A long shaft is needed to carry drive from a belt pulley at a robot's elbow to a small gear at its wrist. It runs inside a second, hollow shaft. Distances count from the pulley end.

- Pulley: from 0 to 15, bore 10 mm with a flat 1 mm deep, held by a set screw.
- Needle bearings without inner rings, for a 10 mm shaft, each 12 long, start at 17, 53, 730 and 766.
- A lip seal runs on it from about 779 to 784, and a thrust washer follows. A second washer lies just behind the pulley.
- Gear: from 785 to 797, bore 9.98 mm, pressed on.
- Torque up to 2 N m both ways; speed up to 1,870 rpm.
- It is pushed in from the gear end through all bearings. The seal, its washer and the gear then go on over that end.
- 400 a year.

Needles and seal lip run straight on the shaft, so its whole surface must be hard and smooth. Hardened shafting, cut to 797 mm and ground centreless to 10 mm, gives that over the full length.

One diameter from end to end lets the shaft slide through all four bearings. It also needs no shoulders, since pulley, washer and gear locate it. Each end has a 20° cone, 2 mm long and down to 8.5 mm, with its edges rounded. The gear end needs it for the seal, which goes on over that end: a 0.5 mm chamfer would leave the tip 9 mm across behind a 45° edge, which can nick or turn the lip. The pulley end goes first through the bearings, and the same cone leads it past the needles. The gear still keeps over 9 mm of seat, and the pulley over 12.

Torque is no problem: 2 N m gives 16 × 2,000 / (π × 10³) = 10 MPa. Speed is the harder limit. Between the middles of the two inner bearings, 677 mm apart, the shaft's first critical speed is about 2,630 rpm if simply supported, above the 1,870 it reaches.

The pulley end has a flat, 1 mm deep and 15 long, which drives the pulley and takes its set screw. The other end stays round, as the gear holds by its 0.02 mm press fit.

The model, in FreeCAD:

```python
"""Inner drive shaft, along z: the pulley end is at z = -133, the gear end at z = 664."""

import math
import FreeCAD as App
import Part
from FreeCAD import Vector

SEAL_LEAD = 20
SHAFT_FLAT = 1
INNER_SHAFT = (-133, 10, 664, 8.5)  # start, diameter, end, lead: a cone from 8.5 mm at each end, for seal and needles; its edges are rounded, but not drawn
INNER_FLAT = (5 - SHAFT_FLAT, -134, -118)  # level, start, end

start, d, end, lead = INNER_SHAFT
drop = (d - lead) / 2
run = drop / math.tan(math.radians(SEAL_LEAD))
profile = Part.makePolygon([
    Vector(0, 0, start),
    Vector(lead / 2, 0, start),
    Vector(d / 2, 0, start + run),
    Vector(d / 2, 0, end - run),
    Vector(lead / 2, 0, end),
    Vector(0, 0, end),
    Vector(0, 0, start),
])
shaft = Part.Face(profile).revolve(Vector(0, 0, 0), Vector(0, 0, 1), 360)

level, start, end = INNER_FLAT
flat = Part.makeBox(level, 2 * level, end - start, Vector(level, -level, start))

result = shaft.cut(flat)
Part.show(result)
```
